The control box of a battery-powered patient lifter needs its outer half. The inner half is 92 mm wide and 61 mm high with 10 mm corners, and meets this part on a flat seam. On that seam it has a lip 2 mm high, 1.35 mm in from the outside, which is broken at the sockets below and at the battery's plug above. From the middle of the bottom edge, the circuit board's screw places are 36 mm each side, 25.5 and 49.5 mm up; the board's near face lies 22.6 mm beyond the seam. Sockets sit in the bottom wall, centred on the seam: four 10 mm square ones at −14.5, 0, 14.5 and 29 mm, and a round one of 8 mm at −29 mm. A stick-on key, 34 × 16 × 0.6 mm, goes on the face, centred 14 mm up, with a flat tail 5 mm wide that leaves its back 4 mm below the middle and runs inside. The box carries fused motor current and is wiped with disinfectant; 500 a year.

Socket seats, screw posts and a fitted seam in one thin shell call for injection moulding, even at 500 a year. Because of the motor current inside, the plastic is flame-retardant ABS V0.

The walls are 2.5 mm with 1° of draft. The cover stands 43 mm beyond the seam, which leaves about 18 mm between the board and the face for folding the key's tail. Four posts, 6.2 mm across, end on the board and clamp it against the inner half. Their holes take tapping screws from behind, so no screw shows on the face. Holes 10 mm deep would hold the screws, but leave the last 5.5 mm of each post solid, 6.5 mm thick on a 2.5 mm wall, which would sink and mark the face. So they go 15 mm deep, almost to the wall, and narrow from 2.3 mm at the mouth to 2 mm at the end, which keeps the screws' bite. The ring of 2.3 mm that stays round each hole can still show faintly; a fine texture on the face, though not in the key's recess, hides that.

A step inside the rim fits over a lip of the inner half. The bottom wall has half of each socket's seat. The key lies in a recess 0.6 mm deep, flush with the face, and its tail passes a 7 × 2 mm slot there. The face slopes away by 12° toward both sides.

The part in build123d (millimetres):

```python
"""Box cover. Seen from outside, x runs right and y up; z runs outward. The middle of the bottom edge is at x = 0, y = -80, the seam at z = 40."""

import math
from functools import cache
from build123d import *

WALL = 2.5  # covers and cases
CASE_SPLIT, CASE_DRAFT, LIP_H = 40, 1, 2
BOX_HALF, BOX_Y, BOX_FACE, BOX_FACET, LOWERING_KEY = 46, (-80, -19), 83, (25, 12), (34, 16, 0.6)  # the facets: from x, angle
LOWERING_Y = -66
TAIL_Y = -70
BOX_SCREWS = [(x, y) for x in (-36, 36) for y in (-54.5, -30.5)]
BOARD_T = 1.6
BOARD_Z = 61
OUTLET_X = {"charger": -29, "pitch": -14.5, "handset": 0, "swing": 14.5, "stop": 29}  # sockets in the box's underside
OUTLET_NECK = 10


def tan(angle):
    return math.tan(math.radians(angle))


def closed(turns):
    """The face inside straights and arcs; each turn is (start, heading, end)."""
    edges = []
    for (start, heading, end), (onward, _, _) in zip(turns, turns[1:] + turns[:1]):
        if (end - start).length > 1e-4:
            edges.append(Edge.make_tangent_arc(start, heading, end))
        if (onward - end).length > 1e-4:
            edges.append(Edge.make_line(end, onward))
    face = Face(Wire(edges))
    return face if face.normal_at().Z > 0 else -face


def outline(*corners):
    """A polygon of (x, y) or, where the corner is rounded, (x, y, radius)."""
    points, turns = [Vector(*c[:2]) for c in corners], []
    for k, (point, corner) in enumerate(zip(points, corners)):
        come, go = (point - points[k - 1]).normalized(), (points[(k + 1) % len(points)] - point).normalized()
        back = corner[2] * tan(come.get_angle(go) / 2) if len(corner) > 2 else 0
        turns.append((point - come * back, come, point + go * back))
    return closed(turns)


def belt(circles, inset=0):
    """The outline that runs anticlockwise round circles (x, y, radius); a negative radius is a hollow, none a corner."""
    rounds = [(Vector(x, y), r - inset if r else 0) for x, y, r in circles]
    headings = []
    for (a, ra), (b, rb) in zip(rounds, rounds[1:] + rounds[:1]):
        slant = (ra - rb) / (b - a).length
        headings.append(math.atan2((b - a).Y, (b - a).X) + math.asin(slant if abs(slant) < 1 - 1e-9 else round(slant)))
    rim = lambda centre, r, way: centre + Vector(math.sin(way), -math.cos(way)) * r
    return closed([(rim(c, r, come), Vector(math.cos(come), math.sin(come)), rim(c, r, go))
                   for (c, r), come, go in zip(rounds, headings[-1:] + headings, headings)])


def both_halves(right):
    return [*right, *((-x, *rest) for x, *rest in reversed(right) if x)]


def oblong(half, y0, y1, r):
    """The corner circles of a rounded rectangle."""
    return both_halves([(half - r, y0 + r, r), (half - r, y1 - r, r)])


def bore(d, at, way, depth):
    return Solid.make_cylinder(d / 2, depth, Plane(at, z_dir=way))


def taper(circles, z0, z1, draft, inset=0):
    """A prism round circles that narrows from z0 to z1."""
    levels = ((z0, inset), (z1, inset + abs(z1 - z0) * tan(draft)))
    return Solid.make_loft([(Plane.XY.offset(z) * belt(circles, i)).outer_wire() for z, i in levels], ruled=True)


def cup(circles, z0, z1, draft, edge, inset=0):
    """The outside of a cup from its rim at z0 to its floor at z1; with an inset, the room inside."""
    floor = z1 - math.copysign(inset, z1 - z0)
    with BuildPart() as body:
        add(taper(circles, z0, floor, draft, inset))
        fillet(body.faces().sort_by(Axis.Z)[-1 if z1 > z0 else 0].edges(), edge - inset)
    return body.part


def lip(circles, z, inner, outer, high):
    """The step by which two halves of a case locate each other"""
    with BuildPart() as ring:
        with BuildSketch(Plane.XY.offset(z)):
            add(belt(circles, outer))
            add(belt(circles, inner), mode=Mode.SUBTRACT)
        extrude(amount=high)
    return ring.part


def post(x, y, d, top, root):
    """A drafted pillar, boss or pin, d across at its top."""
    return Solid.make_cone(d / 2, d / 2 + abs(top - root) * tan(0.6), abs(top - root), Plane((x, y, top), z_dir=(0, 0, root - top)))


BOX_RIM = oblong(BOX_HALF, *BOX_Y, 10)


def outlets(places, y, z):
    """Holes in the seam of a case's bottom wall."""
    return [bore(d, (x, y - 1, z), (0, 1, 0), 6) for x, d in places]


CODED_OUTLETS = ("pitch", "handset", "swing", "stop")


def box_outlets():
    """The seats of the sockets: square for the coded ones, round for the charger's"""
    square = Solid.extrude(Plane.XZ.offset(1 - BOX_Y[0]) * outline(*both_halves([(OUTLET_NECK / 2, -OUTLET_NECK / 2), (OUTLET_NECK / 2, OUTLET_NECK / 2)])),
                           (0, 6, 0))
    return [*(Pos(OUTLET_X[name], 0, CASE_SPLIT) * square for name in CODED_OUTLETS), *outlets([(OUTLET_X["charger"], 8)], BOX_Y[0], CASE_SPLIT)]


@cache
def box_cover_body(inset):
    x, angle = BOX_FACET
    section = both_halves([(BOX_HALF + 10, 0, 0), (BOX_HALF + 10, BOX_FACE - 4 - (BOX_HALF + 10 - x) * tan(angle), 4), (x - 2, BOX_FACE - 20, 20)])
    with BuildPart() as body:
        add(cup(BOX_RIM, CASE_SPLIT, BOX_FACE + 1, CASE_DRAFT, 5, inset))
        extrude(Plane.XZ * belt(section, inset), 100, both=True, mode=Mode.INTERSECT)
    return body.part


def lowering_key_plan(play=0):
    wide, high, _ = LOWERING_KEY
    return belt(oblong(wide / 2, -high / 2, high / 2, 1), -play)


def box_cover_outside():
    with BuildPart() as body:
        add(box_cover_body(0))
        extrude(Pos(0, LOWERING_Y, BOX_FACE) * lowering_key_plan(0.4), -LOWERING_KEY[2], mode=Mode.SUBTRACT)
    return body.part


seat = BOARD_Z + BOARD_T
with BuildPart() as cover:
    add(box_cover_outside())
    add(box_cover_body(WALL), mode=Mode.SUBTRACT)
    add(lip(BOX_RIM, CASE_SPLIT, WALL + 1, 1.2, LIP_H + 0.2), mode=Mode.SUBTRACT)
    with BuildPart():
        add([post(x, y, 6.2, seat, BOX_FACE) for x, y in BOX_SCREWS])
        add(box_cover_body(WALL / 2), mode=Mode.INTERSECT)
    add([post(x, y, 2, seat + 15, seat) for x, y in BOX_SCREWS], mode=Mode.SUBTRACT)  # almost to the wall, so that no solid root sinks
    add(box_outlets(), mode=Mode.SUBTRACT)
    with Locations((0, TAIL_Y, BOX_FACE)):  # for the key's tail
        Box(7, 2, 2 * WALL + 1, mode=Mode.SUBTRACT)

result = cover.part
```
